A small servo drives each finger link of our glove but must not carry the link. Design the piece that bridges the servo and gives the link its bearing on the output side. We need 200 a year.

Datum: the link's axis, along y; x along the link. The link's face is at y 5, with pilots for 1.7 mm screws at x −6.3 and 21.8. The servo's case fills x −4 to 19.5, z ±4, and ends at y 10.2; its 6 mm nose goes on to 10.7. From 10.9 outward a horn with a 6 mm hub stands still while the link turns.

The bearing is a plastic bush, bore 8, y 10.95 to 12.2, whose inner end takes thrust. Beyond y 10.5 the housing leaves about 12 mm across, as far as y 10.9.

Radial load reaches 81 N. The servo's case must be kept from turning against 0.25 N m, with no more than 20 N of side force on its output.

The bearing has to surround the horn, so it is a hollow trunnion: 7.92 mm outside to run in the 8 mm bush, bored 6.3 to stay 0.15 clear of the hub. That leaves a 0.81 mm wall, which calls for metal. I mill it from 6061-T6 bar. On 0.95 mm of running length, 81 N presses the bush with 10.8 MPa, and I estimate about 130 MPa in the bracket against a yield of 240, to be tested.

Behind the trunnion a web 0.6 mm thick clears the servo by 0.1 and gives the bush its thrust face. Two feet, 3 mm thick, take the screws.

The room for the servo is 8.4 mm wide at the output end and narrows to 8.1 at the far end. So the case is free where it would push on its output, and held where the lever is long. At 18.5 mm, 0.25 N m is only 13.5 N, and the output feels the same.

The part in OpenSCAD (millimetres):

```openscad
// Trunnion bracket. In the root link's frame.

$fn = 96;
eps = 0.01;

SERVO_X0 = -4;
SERVO_X1 = 19.5;
SERVO_Y1 = 10.2;
SERVO_SCREWS = [-6.3, 21.8];
SERVO_MIDDLE = (SERVO_X0 + SERVO_X1) / 2;
LINK_W = 10;
BRACKET_L = 32.3;
BRACKET_W = 10.8;
BRACKET_R = 3;
BRACKET_FOOT = 3;
BRACKET_WALL_L = 22;
BRACKET_OPEN = [4, 16.5];
BRACKET_ROOM_L = 24.5;
BRACKET_ROOM_W = 8.4;
BRACKET_FORK = 8.1;
BRACKET_ROOM_R = 1.1;
BRACKET_HOLE = 1.8;
WEB_R = 5.2;
WEB_REAR = -4.4;
WEB_Y0 = 10.3;
WEB_Y1 = 10.9;
TRUNNION_RUN = 7.92;
TRUNNION_BORE = 6.3;
TRUNNION_END = 12.1;
EYE_LEAD = 0.2;

seat = LINK_W / 2;
journal = TRUNNION_RUN / 2;

// Puts a profile across the hinge axes at y; it shows x and z, and extrudes toward -y.
module side(y, amount) {
    translate([0, y, 0])
        rotate([90, 0, 0])
            linear_extrude(amount)
                children();
}

// Stands z along the hinge axis, from y on.
module along_y(x, y) {
    translate([x, y, 0])
        rotate([-90, 0, 0])
            children();
}

module d_shape(d, flat) {
    difference() {
        circle(d = d);
        translate([flat, -d / 2])
            square(d);
    }
}

// The servo's room in its bracket: free round the output, and narrowing to the fork that takes its torque
module bracket_room() {
    rear = SERVO_MIDDLE - BRACKET_ROOM_L / 2;
    front = SERVO_MIDDLE + BRACKET_ROOM_L / 2;
    offset(r = BRACKET_ROOM_R)
        offset(delta = -BRACKET_ROOM_R)
            polygon([
                [rear, -BRACKET_ROOM_W / 2],
                [front, -BRACKET_FORK / 2],
                [front, BRACKET_FORK / 2],
                [rear, BRACKET_ROOM_W / 2]
            ]);
}

difference() {
    union() {
        side(seat + BRACKET_FOOT, BRACKET_FOOT)
            translate([SERVO_MIDDLE, 0])
                offset(r = BRACKET_R)
                    square([BRACKET_L - 2 * BRACKET_R, BRACKET_W - 2 * BRACKET_R], center = true);
        side(SERVO_Y1, SERVO_Y1 - seat)
            translate([SERVO_MIDDLE, 0])
                square([BRACKET_WALL_L, BRACKET_W], center = true);

        // The web over the servo's nose, and the trunnion on it
        along_y(0, SERVO_Y1)
            linear_extrude(WEB_Y1 - SERVO_Y1)
                rotate(180)
                    d_shape(2 * WEB_R, -WEB_REAR);
        along_y(0, 0)
            rotate_extrude()
                polygon([
                    [0, WEB_Y0],
                    [journal, WEB_Y0],
                    [journal, TRUNNION_END - EYE_LEAD],
                    [journal - EYE_LEAD, TRUNNION_END],
                    [0, TRUNNION_END]
                ]);
    }

    side(WEB_Y0, WEB_Y0)
        bracket_room();

    translate([BRACKET_OPEN[0], seat - eps, -BRACKET_W])
        cube([BRACKET_OPEN[1] - BRACKET_OPEN[0], SERVO_Y1 - seat + 2 * eps, BRACKET_W]);

    along_y(0, 0)
        cylinder(d = TRUNNION_BORE, h = TRUNNION_END + eps);
    for (x = SERVO_SCREWS)
        along_y(x, seat - eps)
            cylinder(d = BRACKET_HOLE, h = BRACKET_FOOT + 2 * eps);
}
```
